Design the right-hand door of a machine cabinet. It covers winding drives and lets in cooling air for a fan at the back.

Sizes are from the line midway between the two doors and from the opening's lower edge.

- The opening ends 341 mm to the right and is 904 mm high. Gaps of about 2 mm are wanted.
- The pivots are M5 screws at 328 mm, 11 mm behind the door's front, at top and bottom.
- Behind the skin a frame upright starts at 346 mm.
- A cam lock with a 22 mm body sits at 36 mm, 452 mm up.
- The left door's tongue reaches to 15 mm, between 412 and 492 mm up. Its front is 20 mm back, and it must bear on this door.
- Free air inlet is at least 25 cm², low down, shielded from drips.
- 60 a year.

A flat sheet this size would drum and twist, so the door is a pan of 1.2 mm steel, 338 x 900 mm, with 20 mm flanges on all sides. The flange depth also puts the free edge exactly where the other door's tongue bears.

Air enters through 14 louvres in two columns near the bottom. Their hoods open downward, which sheds drips. Each passes about 2.3 cm², 33 cm² in all. They are formed by a stock tool on the turret press, which also punches the 22.2 mm lock hole; the sheet is then folded.

The pivot holes in the top and bottom flanges are 6.4 mm, for pressed-in M5 nuts. When the door opens, its rounded corner sweeps 14.6 mm from the pivot and clears the upright, which is 18 mm away.

The model, in build123d:

```python
"""Right door. The origin is the middle of its lower front edge, 170 mm right of the line midway between the doors and 2 mm above the opening's lower edge; x runs to the right, y up and z out to the front."""

import math
from functools import cache
from build123d import *

CUT = Mode.SUBTRACT
WAYS = {"+X": (1, 0, 0), "-X": (-1, 0, 0), "+Y": (0, 1, 0), "-Y": (0, -1, 0), "+Z": (0, 0, 1), "-Z": (0, 0, -1)}
ORIGIN = (0, 0, 0)


def front(y):
    """The plane of x and z at height y; it extrudes downward."""
    return Plane.XZ.offset(-y)


def side(x):
    """The plane of y and z at x; it extrudes to the right."""
    return Plane.YZ.offset(x)


def facing(way, at=ORIGIN, x=None):
    """A place at a point whose z axis points that way."""
    return Location(Plane(at, WAYS[x or ("+Y" if way[1] == "X" else "+X")], WAYS[way]))


def both(half, middle=0):
    return (middle - half, middle + half)


def grid(xs, ys, zs):
    xs, ys, zs = (v if isinstance(v, (tuple, list)) else (v,) for v in (xs, ys, zs))
    return [(x, y, z) for x in xs for y in ys for z in zs]


def outline(plane, corners):
    """A sketch through corners (a, b), or (a, b, radius) where they are rounded."""
    points, spans = [Vector(c[:2]) for c in corners], []
    for k, (p, corner) in enumerate(zip(points, corners)):
        r = corner[2] if len(corner) > 2 else 0
        a, b = (points[k - 1] - p).normalized(), (points[(k + 1) % len(points)] - p).normalized()
        half = math.radians(a.get_angle(b)) / 2
        spans.append((p + a * r / math.tan(half), p + (a + b).normalized() * (r / math.sin(half) - r), p + b * r / math.tan(half)) if r else (p, p, p))
    with BuildSketch() as sketch:
        with BuildLine():
            for before, span in zip([spans[-1], *spans], spans):
                if (span[0] - before[2]).length > 1e-6:
                    Line(before[2], span[0])
                if (span[2] - span[0]).length > 1e-6:
                    ThreePointArc(*span)
        make_face()
    return plane * sketch.sketch


def bent(plane, path, t, r):
    """The section of a sheet with square bends of inner radius r; the sheet lies left of the path."""
    points = [Vector(p) for p in path]
    lefts = [Vector(0, 0, 1).cross((b - a).normalized()) for a, b in zip(points, points[1:])]
    near, far = [path[0]], [tuple(points[0] + lefts[0] * t)[:2]]
    for p, a, b in zip(points[1:], lefts, lefts[1:]):
        turns_left = a.cross(b).Z > 0
        near.append((p.X, p.Y, r + t if turns_left else r))
        far.append((*tuple(p + (a + b) * t)[:2], r if turns_left else r + t))
    return outline(plane, [*near, path[-1], tuple(points[-1] + lefts[-1] * t)[:2], *far[::-1]])


@cache
def cutter(*profile):
    with BuildPart() as p:
        revolve(outline(Plane.XZ, [(0, profile[0][1]), *profile, *([(0, profile[-1][1])] if profile[-1][0] else [])]), Axis.Z)
    return p.part


def sink(tool, places):
    with Locations(*places):
        add(tool, mode=CUT)


def hole(way, points, d, depth):
    """Plain holes into the face that looks that way."""
    sink(cutter((d / 2, 0), (d / 2, -depth)), [facing(way, p) for p in points])


SKIN = 1.2
CLINCH_D = 6.4
DOOR_W = 338
DOOR_H = 900
DOOR_T = 20
HINGE_IN = 11
HINGE_X = DOOR_W / 2 - HINGE_IN
LOUVRE_L, LOUVRE_W, LOUVRE_H, LOUVRE_PITCH, LOUVRE_ROWS, LOUVRE_X, LOUVRE_Y = 68, 14, 5, 24, 7, 81, 47
LOCK_AT, LOCK_D = (-134, 450, 0), 22


def pan(x, y, depth, t):
    """A sheet at z = 0 with a flange turned back on each side."""
    extrude(bent(front(y[1] - 2 * t), [(x[1], -depth), (x[1], 0), (x[0], 0), (x[0], -depth)], t, t), y[1] - y[0] - 4 * t)
    extrude(bent(side(x[0] + 2 * t), [(y[1], -depth), (y[1], 0), (y[0], 0), (y[0], -depth)], t, t), x[1] - x[0] - 4 * t)


@cache
def louvre():
    """The hood of one louvre, open toward -y."""
    l, w, h = LOUVRE_L / 2, LOUVRE_W / 2, LOUVRE_H  # its ends have the straight slopes of a stock louvre tool
    with BuildPart() as p:
        extrude(outline(side(-l), [(-w, 0), (w, 0), (-w, h)]), LOUVRE_L)
        extrude(outline(front(w), [(-l, 0), (l, 0), (l - h, h), (h - l, h)]), LOUVRE_W, mode=Mode.INTERSECT)
    return p.part


LOUVRES = grid(both(LOUVRE_X), [LOUVRE_Y + k * LOUVRE_PITCH for k in range(LOUVRE_ROWS)], 0)
s = 1
louvres = True

with BuildPart() as p:
    pan(both(DOOR_W / 2), (0, DOOR_H), DOOR_T, SKIN)
    hole("-Y", [(s * HINGE_X, 0, -HINGE_IN)], CLINCH_D, DOOR_H)
    if s > 0:
        hole("+Z", [LOCK_AT], LOCK_D + 0.2, SKIN)
    if louvres:
        with Locations(*LOUVRES):
            add(louvre())
        sink(louvre(), [Pos(x, y, -SKIN) for x, y, _ in LOUVRES])

result = p.part
```
